When a pipe cutter is put away, something has to hold its two handles together against springs that push them apart with about 4.5 N. That is this part. It stays on the moving handle and is worked with a finger.

Datum: the axis of two 1.8 mm holes in the moving handle's side walls. The walls are 18 mm apart outside and 13.5 mm inside. The fixed handle is 19 mm wide and centred on the same plane. Its rubber back, where the part should rest, is 39.25 mm from the datum, level with the holes. A bead there, toward the handle's free end, reaches 40.7 mm from the datum. Squeezing the handles brings the holes about 9 mm closer, and the part must then swing over the free end, clear of everything.

It is used in the wet and wanted at 100,000 a year.

A single wire loop does the job without a separate pivot or spring. It is stainless 304, 1.5 mm thick, bent in one plane on a wire former.

The in-turned ends pass through the walls and stand about 1.2 mm inside them. To fit the loop, each side is sprung out 3.5 mm. The legs then run 10.5 mm from the centre plane, 0.75 mm clear of the moving handle. Further on they spread to about 12 mm, to pass the wider fixed handle.

The cross wire's centre is 40.1 mm from the holes, so its inner face is at 39.35 mm, just over the rubber. The bead reaches 1.3 mm further and blocks the way off; a squeeze of 9 mm clears it easily. The bends have radii of 1.8 mm at the ends and 10 mm at the far corners, which are easy to form and smooth to the finger.

The part in CadQuery (millimetres):

```python
"""Latch."""

import math

import cadquery as cq

LATCH_D = 1.5
LATCH_SIDE = [(0, 5.5, 0), (0, 10.5, 1.8), (-16, 10.5, 20), (-40.1, 13.4, 10)]


def latch_corners():
    return [*LATCH_SIDE, *((x, -z, r) for x, z, r in reversed(LATCH_SIDE))]


corners = latch_corners()
path = cq.Workplane("XZ").moveTo(*corners[0][:2])
for before, corner, after in zip(corners, corners[1:], corners[2:]):
    point, radius = cq.Vector(corner[:2]), corner[2]
    back = (cq.Vector(before[:2]) - point).normalized()
    ahead = (cq.Vector(after[:2]) - point).normalized()
    half = back.getAngle(ahead) / 2
    start = point + back * (radius / math.tan(half))
    end = point + ahead * (radius / math.tan(half))
    mid = point + (back + ahead).normalized() * (radius / math.sin(half) - radius)
    path = path.lineTo(start.x, start.y).threePointArc((mid.x, mid.y), (end.x, end.y))
path = path.lineTo(*corners[-1][:2]).wire()

result = (
    cq.Workplane("XY", origin=(0, 0, corners[0][1]))
    .circle(LATCH_D / 2)
    .sweep(path)
)
```
